- An axle on which a small steel pressure wheel turns, at the side of a lever in a solder wire feeder.
- Lever: steel, 5.3 mm thick, with a 4 mm hole. The pin must stay in it for good.
- Wheel: 5 mm bore, 6 mm wide, 12 mm outside; it runs beside the lever and must not come off.
- The wire runs in the wheel's middle, 3.2 mm from the lever's face.
- Radial load: up to 30 N with the thickest wire. Speed about 45 rev/min, in short bursts.
- No regular oiling.
- Quantity: 150 a year.

I turn the pin from C45 in one holding, so that shank and journal share an axis, and then plate it with nickel.

The shank is 4.03 mm in diameter and knurled, and presses into the 4 mm hole through the lever's full 5.3 mm. The step up to the journal stops it at the right depth. At that step 30 N x 3.2 mm bends the 4 mm section to about 15 MPa, so the press fit, not strength, sets the design.

The journal is 4.95 mm for the 5 mm bore: 0.05 mm of play lets the wheel turn freely. Spread over the wheel's width, the load is only about 1 MPa, but nickel-plated steel in a steel bore would still scuff if it ran dry. The journal is therefore greased once, when the wheel goes on; at this load that suits slow, short runs with no regular oiling. At 6.4 mm long the journal leaves the wheel 0.4 mm of end play. An 8 mm head, 2 mm thick, keeps the wheel on, so no clip is needed.

The model, in OpenSCAD:

```openscad
// Wheel pin. Its knurled shank is pressed into the lever, 0.03 tight; the wheel runs on it with 0.05 of play.

$fn = 96;

LEAD_IN = 0.5;
PINCH_W = 6;
PIVOT_L = 10;
LEVER_Y = [4.5, PIVOT_L - 0.2];
WHEEL_PIN = [4, 5, 8];  // shank, journal, head
WHEEL_PIN_L = PINCH_W + 0.4;

shank = WHEEL_PIN[0] / 2 + 0.015;
journal = WHEEL_PIN[1] / 2 - 0.025;
head = WHEEL_PIN[2] / 2;
length = LEVER_Y[1] - LEVER_Y[0];

// A profile of (radius, z) revolved about z.
rotate_extrude()
    polygon([
        [0, -length],
        [shank - 0.3, -length],
        [shank, 0.3 - length],
        [shank, 0],
        [journal, 0],
        [journal, WHEEL_PIN_L],
        [head, WHEEL_PIN_L],
        [head, WHEEL_PIN_L + 1.5],
        [head - LEAD_IN, WHEEL_PIN_L + 2],
        [0, WHEEL_PIN_L + 2]
    ]);
```
